The shaft carries the rotor of a hybrid stepper motor and drives a small gear. Take the rear face of the rear bearing as zero.

Two bearings with 5 mm bores sit at 0 to 5 and 37.5 to 42.5. Between each bearing and the rotor goes a 0.5 mm spacer, 8 mm across. The shaft must set the distance between bearings, not the rotor's parts. Those are two equal groups, 15.1 mm long, each with two steel cores of 6.00 mm bore and a ring magnet with a 6.3 mm hole. The groups lie either side of 21.25 and must stay 1 mm apart. The magnets' flux must not short through the shaft.

The gear's hub has a 4.987 mm bore from 43 to 49.5, with a floor at its end, and is pressed on. Knocks put up to 0.8 N m through the shaft. The rotor's teeth are later ground with the shaft turning on its bearing seats. 30,000 a year.

A magnetic shaft would short the magnets, so it is non-magnetic 303 stainless. It is turned from both ends, and then the journals and core seats are ground in one holding, because the rotor's teeth will be ground from those journals.

The shaft is 50.5 mm long. Its ends are 5.002 mm across, slightly tight in the bearings and 0.015 tight in the gear. In torsion they see 16 x 800 / (pi x 5³) = 33 MPa.

The core seats are 6.02 mm, 0.02 tight in the cores. They run from 5.5 to 37, and their end shoulders stop the spacers, so the shaft sets the bearings' span. The two groups and the gap between them take 31.2 of these 31.5 mm.

In the middle a collar, 7.8 mm across and 1 long, stops the inner cores and keeps the groups apart. A relief of 5.7 mm on each side lets the grinding wheel run out and the cores seat flat. Small chamfers lead the press fits in.

The part in OpenSCAD (millimetres):

```openscad
// Motor shaft. z = 0 is its rear end, 1 mm behind the rear face of the rear bearing.

$fn = 96;

REAR_H = 8;
STACK_L = 32.5;
JOURNAL_FIT = 0.002;
SHAFT_D = 5;
SHAFT_Z = 2;
SHAFT_L = 50.5;
COLLAR_D = 7.8;
COLLAR_L = 1;
RELIEF_D = 5.7;
RELIEF_W = 1.1;
CORE_BORE = 6;
CORE_FIT = 0.02;
SPACER_T = 0.5;
EDGE = 0.3;
SEAM = 0.15;
FRONT_Z = REAR_H + STACK_L;
MIDDLE_Z = REAR_H + STACK_L / 2;
SEAT_FROM = REAR_H + SPACER_T - SHAFT_Z;
SEAT_TO = FRONT_Z - SPACER_T - SHAFT_Z;
COLLAR_FROM = MIDDLE_Z - COLLAR_L / 2 - SHAFT_Z;
COLLAR_TO = MIDDLE_Z + COLLAR_L / 2 - SHAFT_Z;

seat_r = (CORE_BORE + CORE_FIT) / 2;  // seats of the cores; their shoulders set the bearings' span
relief_r = RELIEF_D / 2;
collar_r = COLLAR_D / 2;  // stops the inner cores and keeps their unlike poles apart
journal_r = (SHAFT_D + JOURNAL_FIT) / 2;  // journals of the bearings 625, and the small gear's seat

rotate_extrude()
    polygon([
        // rear journal
        [0, 0],
        [journal_r - EDGE, 0],
        [journal_r, EDGE],
        [journal_r, SEAT_FROM],
        // rear seat
        [seat_r - SEAM, SEAT_FROM],
        [seat_r, SEAT_FROM + SEAM],
        [seat_r, COLLAR_FROM - RELIEF_W],
        // collar between its reliefs
        [relief_r, COLLAR_FROM - RELIEF_W],
        [relief_r, COLLAR_FROM],
        [collar_r, COLLAR_FROM],
        [collar_r, COLLAR_TO],
        [relief_r, COLLAR_TO],
        [relief_r, COLLAR_TO + RELIEF_W],
        // front seat
        [seat_r, COLLAR_TO + RELIEF_W],
        [seat_r, SEAT_TO - SEAM],
        [seat_r - SEAM, SEAT_TO],
        // front journal
        [journal_r, SEAT_TO],
        [journal_r, SHAFT_L - EDGE],
        [journal_r - EDGE, SHAFT_L],
        [0, SHAFT_L]
    ]);
```
